This flange joins a turbomolecular pump's casing to the chamber's gate. Depths are from its sealing face.
- Gate: ISO-F 250, 335 mm across, centring recess 261 mm, 12 holes of 11 mm on 310 mm for M10 bolts with 16 mm heads.
- Casing shell: 286 mm outside, 272 mm bore, its end at 14 mm.
- Blade stack: a ring from 259 to 264.9 mm across, its top at 14 mm. The flange presses it down with 72 kN.
- Rotor blades, 256 mm across, reach up to 16 mm.
- Inlet screen: a frame 260.6 mm across and 4 mm thick, with six M3 screws on 250 mm. Their heads rise 2.1 mm above it, and all of it stays below the sealing face.
- Clear throat 254 mm, except at the screen's screws.
- A rotor burst puts up to 48 kN m into the gate's bolts.
- High vacuum, chlorine and fluorides.
- 400 a year.

One ring has to seal to the gate, press the blade stack and hold the screen. It is 304 stainless, turned, its lugged throat milled and its holes drilled on the mill, and welded to the shell, which a 2 mm socket centres.

The recess is 9 mm deep, so the screen and its screw heads end 2.9 mm below the sealing face. Under it a 5 mm ledge is left. About two thirds of the stack's width bears outside that ledge, under 14 mm of solid flange.

Only six lugs, 9 mm across, reach into the throat for the M3 threads. A full ring in to the same 241 mm would close 5,050 mm² of the throat's 50,700.

In a burst each bolt takes 48,000 / 0.155 / 12 = 25.8 kN. On 10 x 16 mm of hole wall that is 161 MPa, under a yield of about 210. The bolt heads clear the shell by 4 mm.

The part in FreeCAD (millimetres):

```python
"""Inlet flange. z = 0 is its face toward the casing; the sealing face is on top, at z = 16."""

import math

import FreeCAD as App
import Part
from FreeCAD import Vector


class Holes:
    def __init__(self, circle, n, start):
        self.circle, self.n, self.start = circle, n, start


INLET_D, INLET_T, INLET_RECESS, INLET_HOLE, INLET_HOLES = 335, 16, 261, 11, Holes(310, 12, 15)  # ISO-F 250
SHELL_D = 286
SHELL_SOCKET = 2
THROAT_D = 254
LEDGE_H = 7
RIBS = 6
SCREEN_M, SCREEN_HOLES, LUG_D, LUG_FILLET = 3, Holes(250, RIBS, 180 / RIBS), 9, 3
RING_PLAY = 0.1


def polar(r, angle):
    return Vector(r * math.cos(angle), r * math.sin(angle), 0)


def circle_of(holes):
    return [polar(holes.circle / 2, math.radians(holes.start + 360 * i / holes.n)) for i in range(holes.n)]


def inlet_body():
    body = Part.makeCylinder(INLET_D / 2, INLET_T)
    body = body.makeChamfer(0.5, [e for e in body.Edges if isinstance(e.Curve, Part.Circle)])
    recess = Part.makeCylinder(INLET_RECESS / 2, INLET_T - LEDGE_H, Vector(0, 0, LEDGE_H))
    socket = Part.makeCylinder((SHELL_D + RING_PLAY) / 2, SHELL_SOCKET)
    return body.cut(recess).cut(socket)


def throat():
    """Its lugs take the screen's screws."""
    r, lug_r, lug_x = THROAT_D / 2, LUG_D / 2, SCREEN_HOLES.circle / 2
    lug = Vector(lug_x, 0, 0)

    # Each fillet touches the throat from inside and the lug from outside
    fillet_x, reach = r - LUG_FILLET, lug_r + LUG_FILLET
    turn = math.acos((fillet_x**2 + lug_x**2 - reach**2) / (2 * fillet_x * lug_x))

    def fillet_points(angle):
        centre = polar(fillet_x, angle)
        outward = polar(1, angle)
        to_lug = (lug - centre) * (1 / reach)
        middle = (outward + to_lug).normalize()
        return [centre + d * LUG_FILLET for d in (outward, middle, to_lug)]

    start, start_mid, lug_start = fillet_points(-turn)
    end, end_mid, lug_end = fillet_points(turn)
    step = 2 * math.pi / SCREEN_HOLES.n
    arcs = [
        (start, start_mid, lug_start),
        (lug_start, Vector(lug_x - lug_r, 0, 0), lug_end),
        (lug_end, end_mid, end),
        (end, polar(r, step / 2), polar(r, step - turn)),
    ]

    edges = []
    for i in range(SCREEN_HOLES.n):
        rotation = App.Rotation(Vector(0, 0, 1), SCREEN_HOLES.start + 360 * i / SCREEN_HOLES.n)
        for points in arcs:
            edges.append(Part.Arc(*[rotation.multVec(p) for p in points]).toShape())
    return Part.Face(Part.Wire(edges))


flange = inlet_body()
flange = flange.cut(throat().extrude(Vector(0, 0, LEDGE_H)))
for point in circle_of(SCREEN_HOLES):
    flange = flange.cut(Part.makeCylinder(SCREEN_M / 2, INLET_T + 2, point - Vector(0, 0, 1)))
for point in circle_of(INLET_HOLES):
    flange = flange.cut(Part.makeCylinder(INLET_HOLE / 2, INLET_T + 2, point - Vector(0, 0, 1)))

result = flange.removeSplitter()
Part.show(result)
```
